Everything in a prosthetic hand stands on this base: x runs to the little finger, y to the fingertips and z out of the palm, from the wrist axis at the wrist face. At y = 0 it meets a 47 mm flange with a 30 by 1.2 mm recess and six M2.5 screws on radius 20.7 mm, at 25°, 70°, 115° from x and opposite; on y = 5 stand a frame (M3 at x −8.5 and 5.5, z −11.6), a strut (M3 at x −2, z 7.9 and 14.8) and a gear case (M2.5 at x 15, z −10.5). It carries the thumb's 8 mm bush, seated at (−19, 5.2, 10.7) and leaning 10° from y toward −z, under a 16.2 mm worm wheel; the 8 mm worm along x, centred at (−18, 9.5, −1.2), with an M9 × 0.5 end bush from x −27.7 and a thrust washer against x −12; a 5 mm gearhead nose, behind which the 10 mm gearhead and the gear case's round end lie on the worm's axis and reach down to y 4.5 and 3.3; a cover screw (M2 at x 11.5, y 7.5, top z 18); and a 5 mm cable. Loads are 883 N along y at z 19 and 306 N of worm thrust; 150 a year.

Worm and wheel mesh properly only if their centres hold, so both seats are cut in one piece of milled 7075-T6, and not in brackets.

The base is a disc of 46 by 5 mm with a 29.9 mm pilot for the flange. Its six M2.5 threads run through the full 5 mm and carry 883 / 6 = 147 N each on average; the pull's 19 mm offset brings the worst to about 350 N. The other screws are countersunk 0.9 mm below the wrist face, so the flange lies flat.

The worm runs in a hump 10.8 mm wide. Its outer end is threaded M9 × 0.5 for the end bush; an 8.5 mm chamber follows, whose floor takes the washer. The floor is 2.9 mm thick and sees 306 / (π × 8.5 × 2.9) = 4 MPa in shear. A 5 mm bore behind it centres the gearhead.

The bush has its own boss, with a blind seat leaning 10°. A 17.8 mm clearance above it leaves the wheel 0.8 mm all round. A 6 mm hole lets the cable through with a sleeve, and a post at the edge takes the cover's screw.

The model, in build123d:

```python
"""Wrist platform."""

import math
from build123d import *

THUMB_AT = (-19, 39, 4.7)
THUMB_LEAN = 10
LEAD_IN = 0.3
MODULE = 0.6
ROTATION_TEETH = 24
SHIFT = 0.5
WORM_PITCH_D = 6.8
WORM_ROLL_D = WORM_PITCH_D + 2 * SHIFT * MODULE
ROTATION_CENTRES = (MODULE * ROTATION_TEETH + WORM_ROLL_D) / 2
HEAD_END = -9.7
BUSH_MOUTH = -6
NOSE_Y = 6
NOSE_D = 9
NOSE_PITCH = 0.5
ROTATION_WHEEL_Y = -28
LOWER_SEAT = -34.35
BUSH_BODY = 3
LOWER_BUSH_D = 8
BUSH_BOSS_D = 13
WHEEL_ROOM_D = 17.8
PLANETARY_NOSE = 3
PLANETARY_NOSE_D = 5
WORM_SHIFT = 1
PLATFORM_D, PLATFORM_T, PILOT_H, RELIEF, TROUGH_Y, WORM_BOSS_R, WORM_BOSS_EDGE = 46, 5, 1, 1.5, 2.5, 5.4, 5
BUSH_BOSS_Y, EDGE_POST_Y, HEAD_ROOM = 8.5, 10, {3: 7, 2.5: 6.2}
FLANGE_SCREW_R, FLANGE_SCREW_ANGLES = 20.7, (25, 70, 115)  # on the palm side, and the same opposite
WIRE_HOLE_AT, WIRE_HOLE_D = (6.2, 8.5), 6
FOOT_SCREWS, CASE_SCREW = [(-8.5, -11.6), (5.5, -11.6)], (15, -10.5)  # x, z
STRUT_X = -2
STRUT_SCREWS_Z = (7.9, 14.8)
EDGE_SCREW = (11.5, 7.5, 21.8)
EDGE_POST_Z = 18
PILOT_D = 30
UP = (Align.CENTER, Align.CENTER, Align.MIN)
CUT = Mode.SUBTRACT
X, Y, Z = Vector(1, 0, 0), Vector(0, 1, 0), Vector(0, 0, 1)
SIDES = (1, -1)


def facing(origin, z_dir, x_dir=None):
    return Location(Plane(origin, x_dir=x_dir, z_dir=z_dir))


def polar(radius, degrees):
    return radius * math.cos(math.radians(degrees)), radius * math.sin(math.radians(degrees))


THUMB = Pos(THUMB_AT) * Rot(-THUMB_LEAN, 0, 0)
WORM_AT = (THUMB * Pos(WORM_SHIFT, ROTATION_WHEEL_Y, -ROTATION_CENTRES)).position


def slab(xs, ys, zs, mode=Mode.ADD, at=Location()):
    """A box between two values on each axis."""
    with Locations(at * Pos(sum(xs) / 2, sum(ys) / 2, sum(zs) / 2)):
        Box(abs(xs[1] - xs[0]), abs(ys[1] - ys[0]), abs(zs[1] - zs[0]), mode=mode)


def boss(start, way, d, length, mode=Mode.ADD, at=Location()):
    with Locations(at * facing(start, way)):
        Cylinder(d / 2, length, align=UP, mode=mode)


def bore(start, way, d, depth, at=Location()):
    boss(start, way, d, depth, CUT, at)


def countersink(start, way, d, at=Location()):
    """A 90 degree cone, d across at its mouth: for a screw's head, or as a lead-in."""
    depth = min(1.9, 0.4 * d)
    with Locations(at * facing(start, way)):
        Cone(d / 2, d / 2 - depth, depth, align=UP, mode=CUT)


def width(w):
    return -w / 2, w / 2


FLANGE_HOLES = [polar(s * FLANGE_SCREW_R, angle) for s in SIDES for angle in FLANGE_SCREW_ANGLES]  # x, z
SUNK_SCREWS = [(*at, 3) for at in FOOT_SCREWS + [(STRUT_X, z) for z in STRUT_SCREWS_Z]] + [(*CASE_SCREW, 2.5)]  # x, z, thread
SUNK = 0.9  # their heads lie this far under the platform's face
BUSH_AT = (THUMB * Pos(0, LOWER_SEAT - BUSH_BODY / 2, 0)).position
WORM_BOSS_X = (WORM_AT.X + HEAD_END, WORM_AT.X + NOSE_Y + PLANETARY_NOSE - 0.1)

with BuildPart() as platform:
    boss((0, 0, 0), Y, PLATFORM_D, PLATFORM_T)
    boss((0, 0, 0), -Y, PILOT_D - 0.1, PILOT_H)
    for top in (BUSH_BOSS_Y, PLATFORM_T):  # bosses for bush and worm, blended into each other and into the disc
        with BuildSketch(Plane.XZ.offset(-RELIEF)) as plan:
            with Locations((BUSH_AT.X, BUSH_AT.Z - 4)):
                SlotCenterToCenter(8, BUSH_BOSS_D, rotation=90)
            with Locations((sum(WORM_BOSS_X) / 2, WORM_AT.Z)):
                Rectangle(WORM_BOSS_X[1] - WORM_BOSS_X[0], 2 * WORM_BOSS_R)
            corners = [(BUSH_AT.X + s * BUSH_BOSS_D / 2, WORM_AT.Z + WORM_BOSS_R) for s in SIDES]
            if top == PLATFORM_T:
                Circle(PLATFORM_D / 2)
                corners[:1] = (-PLATFORM_D / 2, WORM_AT.Z - WORM_BOSS_R), (BUSH_AT.X + 3, BUSH_AT.Z + BUSH_BOSS_D / 2)
            fillet([plan.vertices().sort_by_distance(corner)[0] for corner in corners], 2.1)
        extrude(amount=RELIEF - top)
    with BuildSketch(Plane.XZ) as sole:  # keeps the bush's seat blind
        Circle(PLATFORM_D / 2)
        with Locations((BUSH_AT.X, BUSH_AT.Z)):
            Circle(BUSH_BOSS_D / 2 - 1)
        split(bisect_by=Plane.YZ, keep=Keep.BOTTOM)
        fillet(sole.vertices().sort_by(Axis.X)[:2], 2.1)
    extrude(amount=-RELIEF)
    with BuildSketch(Plane.YZ.offset(WORM_BOSS_X[0])) as hump:
        with Locations((RELIEF, WORM_AT.Z)):
            Rectangle(WORM_AT.Y + WORM_BOSS_R - RELIEF, 2 * WORM_BOSS_R, align=(Align.MIN, Align.CENTER))
        fillet(hump.vertices().group_by(Axis.X)[-1], WORM_BOSS_EDGE)
    extrude(amount=WORM_BOSS_X[1] - WORM_BOSS_X[0])
    slab(width(5), (0, EDGE_POST_Y), (EDGE_POST_Z - 5, EDGE_POST_Z), at=Pos(EDGE_SCREW[0], 0, 0))
    with BuildSketch(Plane.XZ.offset(-TROUGH_Y)):  # trough for the planetary head and the transfer box
        with Locations((WORM_BOSS_X[1] + 20, WORM_AT.Z)):
            RectangleRounded(40, 2 * WORM_BOSS_R + 1, 3.1)
    extrude(amount=-10, mode=CUT)
    bore(WORM_AT + X * HEAD_END, X, NOSE_D, BUSH_MOUTH - HEAD_END + 1)  # M9 x 0.5 for the end bush
    bore(WORM_AT + X * HEAD_END, X, NOSE_D - NOSE_PITCH, NOSE_Y - HEAD_END)  # the chamber's floor takes the thrust washer
    bore(WORM_AT, X, PLANETARY_NOSE_D, 20)
    bore((0, LOWER_SEAT, 0), Y, WHEEL_ROOM_D, 15, THUMB)
    bore((0, LOWER_SEAT, 0), -Y, LOWER_BUSH_D, BUSH_BODY + 0.5, THUMB)
    countersink((0, LOWER_SEAT, 0), -Y, LOWER_BUSH_D + 2 * LEAD_IN, THUMB)
    bore((WIRE_HOLE_AT[0], -2, WIRE_HOLE_AT[1]), Y, WIRE_HOLE_D, 10)
    bore((*EDGE_SCREW[:2], EDGE_POST_Z), -Z, 2, 5)
    for x, z in FLANGE_HOLES:
        bore((x, 0, z), Y, 2.5, PLATFORM_T)
    for x, z, d in SUNK_SCREWS:
        bore((x, 0, z), Y, d + 0.2, PLATFORM_T)
        bore((x, SUNK, z), -Y, HEAD_ROOM[d], 3)
        countersink((x, SUNK, z), Y, 2.24 * d)

result = platform.part
```
